Design the left side of a hood that holds a flat roof, with a panning camera on it, above a robot's deck; half of a 10 N knock 100 mm above the roof comes down this side. From the deck's centre line, x left and y rearward, the deck offers a threaded M3 hole at (46.5, -112.5) and a plain one for a screw from below at (46.5, 16), and the roof's underside lies 60 mm up with screws coming down at (36.3, -110.5) and (36.3, 32). A lidar turns about (0, -81) with its beam 47.5 mm up and 8 mm high, and must see from straight ahead to at least 105 degrees left; a track starts at x 81. Yearly need: 1,000.

The roof needs support at y -110, right where the lidar looks out, so a post there is ruled out. I carry the front from behind instead.

The part is one piece of 1.5 mm 5052, laser-cut and bent: a foot, a wall at x 56.5, a 45 degree shoulder and a flat tab under the roof. Ahead of y -50 the wall is cut down to 40 mm and falls toward the nose. The lidar then sees past the full-height edge to 90 + atan(31 / 56.5) = 119 degrees.

Above the opening an 8 mm strip of the shoulder runs on to y -115 with the tab. The bend between them stiffens this visor, whose lower edge stays about 5 mm above the beam's centre.

Foot and tab are narrow strips with lugs at the screws. The roof's holes are tapped in the sheet, three turns of M3. The rear foot hole is 4.2 mm for a clinch nut, since its screw comes from below.

The part in CadQuery (millimetres):

```python
"""Left cheek. Side of the hood, cut back at the lidar's height under a visor. The origin is on the deck's centre line."""

from math import cos, radians, sin, tan
import cadquery as cq

SHEET = 1.5
CLEAR = {2.5: 2.9, 3: 3.4, 4: 4.5, 6: 6.4}
CLINCH_HOLE = 4.2
SHOULDER_ANGLE = 45
STRIP, LUG = 4.5, 6  # feet and roof flanges are narrow strips, with a lug that reaches so far to each side of a screw
HOOD_X, HOOD_KNEE, HOOD_H, HOOD_FOOT_X, HOOD_TAB_X = 56.5, 45, 60, 42, 32
HOOD_FRONT = [(-117, 18.5), (-105.5, 29.5), (-50, 40)]
HOOD_BACK = [(36.5, 41.5), (21, 19.5)]
VISOR_FRONT, VISOR_W = -115, 8
HOOD_WINDOWS = [[(-95.5, 19.5), (-91.5, 23), (-51, 25), (-50.5, 19.5)], [(-46.5, 25.5), (-35, 27), (-27, 19), (-45.5, 19)],
                [(-22.5, 37.5), (-3, 37.5), (-18.5, 19.5), (-29, 30)]]
HOOD_FRONT_SCREW = (46.5, -112.5)
HOOD_REAR_SCREW = (46.5, 16)  # from under the deck
ROOF_SCREWS = [(36.3, -110.5), (36.3, 32)]


def bend(x, z, y0, y1, start, angle):
    """A bend from y0 to y1 around the axis at x, z. It starts at the angle start above +x and turns toward +z."""
    a = radians(start)
    plane = cq.Plane(origin=(x, 0, z), xDir=(cos(a), 0, sin(a)), normal=(-sin(a), 0, cos(a)))
    return (
        cq.Workplane(plane)
        .moveTo(1.5 * SHEET, (y0 + y1) / 2)
        .rect(SHEET, y1 - y0)
        .revolve(angle, (0, 0), (0, -1))
    )


SETBACK = 2 * SHEET * tan(radians(SHOULDER_ANGLE) / 2)  # from a shoulder's outer corner to the end of its bend


def shoulder_length(knee, high):
    return (high - knee) / cos(radians(SHOULDER_ANGLE)) - 2 * SETBACK


def tab_root(x, knee, high):
    """The x at which the tab on top of a shoulder turns flat."""
    return x - (high - knee) * tan(radians(SHOULDER_ANGLE)) - SETBACK


def lugged_flange(y0, y1, root, tip, screws, top):
    """A flat strip from y0 to y1 along the bend at root, with a lug out to tip at the screw at each end."""
    strip = root - STRIP
    a, b = screws[0][1] + LUG, screws[1][1] - LUG
    return (
        cq.Workplane("XY", origin=(0, 0, top))
        .polyline([(root, y0), (tip, y0), (tip, a), (strip, a), (strip, b), (tip, b), (tip, y1), (root, y1)])
        .close()
        .extrude(-SHEET)
        .edges("|Z and (not >X)")
        .fillet(1.5)
    )


slant, root, front, rear = shoulder_length(HOOD_KNEE, HOOD_H), tab_root(HOOD_X, HOOD_KNEE, HOOD_H), HOOD_FRONT[-1][0], HOOD_BACK[0][0]
y0, y1, top = HOOD_FRONT[0][0], HOOD_BACK[-1][0], HOOD_KNEE - SETBACK
inner = HOOD_X - 2 * SHEET

foot = (
    lugged_flange(y0, y1, inner, HOOD_FOOT_X, [HOOD_FRONT_SCREW, HOOD_REAR_SCREW], SHEET)
    .pushPoints([HOOD_FRONT_SCREW])
    .hole(CLEAR[3])
    .pushPoints([HOOD_REAR_SCREW])
    .hole(CLINCH_HOLE)
)

wall = (
    cq.Workplane("YZ", origin=(HOOD_X - SHEET, 0, 0))
    .polyline([(y0, 2 * SHEET), *HOOD_FRONT, (front, top), (rear, top), *HOOD_BACK, (y1, 2 * SHEET)])
    .close()
    .extrude(SHEET)
    .edges("|X and (not <Z) and (not >Z)")
    .fillet(2)
)
for opening in HOOD_WINDOWS:
    window = (
        cq.Workplane("YZ", origin=(HOOD_X - SHEET, 0, 0))
        .polyline(opening)
        .close()
        .extrude(SHEET)
        .edges("|X")
        .fillet(0.4)
    )
    wall = wall.cut(window)

slope = cq.Plane(
    origin=(inner, 0, top),
    xDir=(0, 1, 0),
    normal=(cos(radians(SHOULDER_ANGLE)), 0, sin(radians(SHOULDER_ANGLE))),
)
shoulder = (
    cq.Workplane(slope)
    .workplane(offset=SHEET)
    .polyline([(front, 0), (rear, 0), (rear, slant), (VISOR_FRONT, slant), (VISOR_FRONT, slant - VISOR_W), (front, slant - VISOR_W)])
    .close()
    .extrude(SHEET)
    .edges(cq.selectors.ParallelDirSelector(slope.zDir))
    .edges(">>Z[1]")  # the visor's lower corners
    .fillet(2)
)

roof = (
    lugged_flange(VISOR_FRONT, rear, root, HOOD_TAB_X, ROOF_SCREWS, HOOD_H)
    .pushPoints(ROOF_SCREWS)
    .hole(3)  # tapped
)

result = (
    foot
    .union(bend(inner, 2 * SHEET, y0, y1, -90, 90))
    .union(wall)
    .union(bend(inner, top, front, rear, 0, SHOULDER_ANGLE))
    .union(shoulder)
    .union(bend(root, HOOD_H - 2 * SHEET, VISOR_FRONT, rear, SHOULDER_ANGLE, 90 - SHOULDER_ANGLE))
    .union(roof)
)
```
